- Holds one end journal of a camshaft while the shaft is turned and measured; two per stand, 200 a year.
- Journals of 22 to 65 mm must all rest on the pads. The axis of a 47.5 mm journal lies 73 mm above the plate's foot.
- Two bronze pads per plate, 30 × 16 × 3 mm, each held by two M3 countersunk screws 5 and 14 mm from its lower end. A rotating ring runs against the pads' edges, so the plate must be narrower than they are.
- Foot: sits on a flat saddle. M6 screws come up at 21 mm on each side of the axis and reach 10.5 mm in; 4 mm pins at 10 mm on each side stand 8 mm up.
- Top: two M6 studs, 42 mm on each side of the axis, for a hold-down.
- Load: up to 150 N if a shaft is lowered one end first. Oily bench.

A 90° vee touches a journal at its radius plus the pad's 3 mm from the apex: 14 mm for the smallest journal, 35.5 mm for the largest. Pads starting 7 mm up the flank cover both. The 73 mm axis height then puts the apex 35.2 mm above the foot, and a 63 mm tall plate gives flanks of 39 mm, just longer than the pads need.

The plate is milled from 12 mm bright mild steel bar. The pads take the wear, so it needs no hardening. At 12 mm it stays 2 mm inside the pads' edges on each side, clear of the ring. An 11 mm round relief at the apex lets the cutter finish both flanks without a sharp corner.

At 100 mm wide, there are 8 mm of steel outside each stud's axis. The studs get 16 mm of thread. The foot has 12.5 mm threads and 10 mm deep pin holes, 4.03 mm wide for a slip fit. The plate is blackened against rust.

CAD program (OpenSCAD, mm):

```openscad
// Vee plate.

$fn = 96;
eps = 0.01;

PITCH = [[3, 0.5], [4, 0.7], [5, 0.8], [6, 1], [8, 1.25]];
TAP_DRILL = [[3, 2.5], [4, 3.3], [5, 4.2], [6, 5], [8, 6.8]];
LEAD_IN = 0.5;
PRESS = 0.03;  // added to the pin holes' diameter, so that the plate slips over its pins
DOWEL = 4;
BEAM_FOOT_H = 3.5;
BOX_W = 50;
BOX_SKIM = 0.5;
BOX_H = BOX_W - BOX_SKIM;
RAIL_T = 10;
Z_RAIL = BEAM_FOOT_H + BOX_H + RAIL_T;
SADDLE_T = 12;
CAM_HEIGHT = 85;
JOURNAL_D = 47.5;
Z_CAM = Z_RAIL + CAM_HEIGHT;
Z_VEE = Z_RAIL + SADDLE_T;
VEE_T = 12;
VEE_W = 100;
VEE_H = 63;
VEE_CORNER = 2;
VEE_RELIEF = 11;
PAD_T = 3;
PAD_START = 7;
PAD_SCREWS = [5, 14];
PAD_THREAD = 7;
VEE_APEX = Z_CAM - Z_VEE - (JOURNAL_D / 2 + PAD_T) * sqrt(2);
VEE_SCREW_Y = 21;
VEE_THREAD = 12.5;
VEE_DOWEL_Y = 10;
VEE_DOWEL_DEPTH = 10;
POST_Y = 42;
POST_THREAD = 16;

// Revolves an outline of [diameter, height] about the z axis.
module turned(points) {
    rotate_extrude()
        polygon([for (p = points) [p[0] / 2, p[1]]]);
}

// Length of a 118 degree drill's point.
function point(d) = d / 2 / tan(59);

// A blind hole going up from the origin, with a chamfered mouth.
module hole(d, depth, lead_in) {
    turned([
        [0, -eps], [d + 2 * lead_in, -eps], [d + 2 * lead_in, 0],
        [d, lead_in], [d, depth], [0, depth + point(d)]
    ]);
}

function drilled_depth(size, thread) = thread + 1.6 * lookup(size, PITCH);

// A blind thread, with the tap drill's hole under it.
module tapped(size, thread) {
    core = lookup(size, TAP_DRILL);
    depth = drilled_depth(size, thread);
    turned([
        [0, -eps], [size, -eps], [size, thread],
        [core, thread], [core, depth], [0, depth + point(core)]
    ]);
}

// Places children on a vee's flank, at a distance up it from the apex, with z going into the plate.
module on_flank(side, distance) {
    translate([0, side * distance / sqrt(2), VEE_APEX + distance / sqrt(2)])
        rotate([-side * 135, 0, 0])
            children();
}

module vee_outline() {
    vee_top = VEE_H + eps;
    difference() {
        hull() {
            translate([-VEE_W / 2, 0])
                square([VEE_W, VEE_H - VEE_CORNER]);
            for (side = [-1, 1])
                translate([side * (VEE_W / 2 - VEE_CORNER), VEE_H - VEE_CORNER])
                    circle(VEE_CORNER);
        }
        polygon([[0, VEE_APEX], [vee_top - VEE_APEX, vee_top], [VEE_APEX - vee_top, vee_top]]);
        translate([0, VEE_APEX])
            circle(VEE_RELIEF / 2);
    }
}

module plate() {
    difference() {
        rotate([90, 0, 90])
            linear_extrude(VEE_T, center = true)
                vee_outline();
        for (side = [-1, 1]) {
            translate([0, side * VEE_SCREW_Y, 0])
                tapped(6, VEE_THREAD);
            translate([0, side * VEE_DOWEL_Y, 0])
                hole(DOWEL + PRESS, VEE_DOWEL_DEPTH, LEAD_IN);
            translate([0, side * POST_Y, VEE_H])
                rotate([180, 0, 0])
                    tapped(6, POST_THREAD);
            for (place = PAD_SCREWS)
                on_flank(side, PAD_START + place)
                    tapped(3, PAD_THREAD);
        }
    }
}

plate();
```
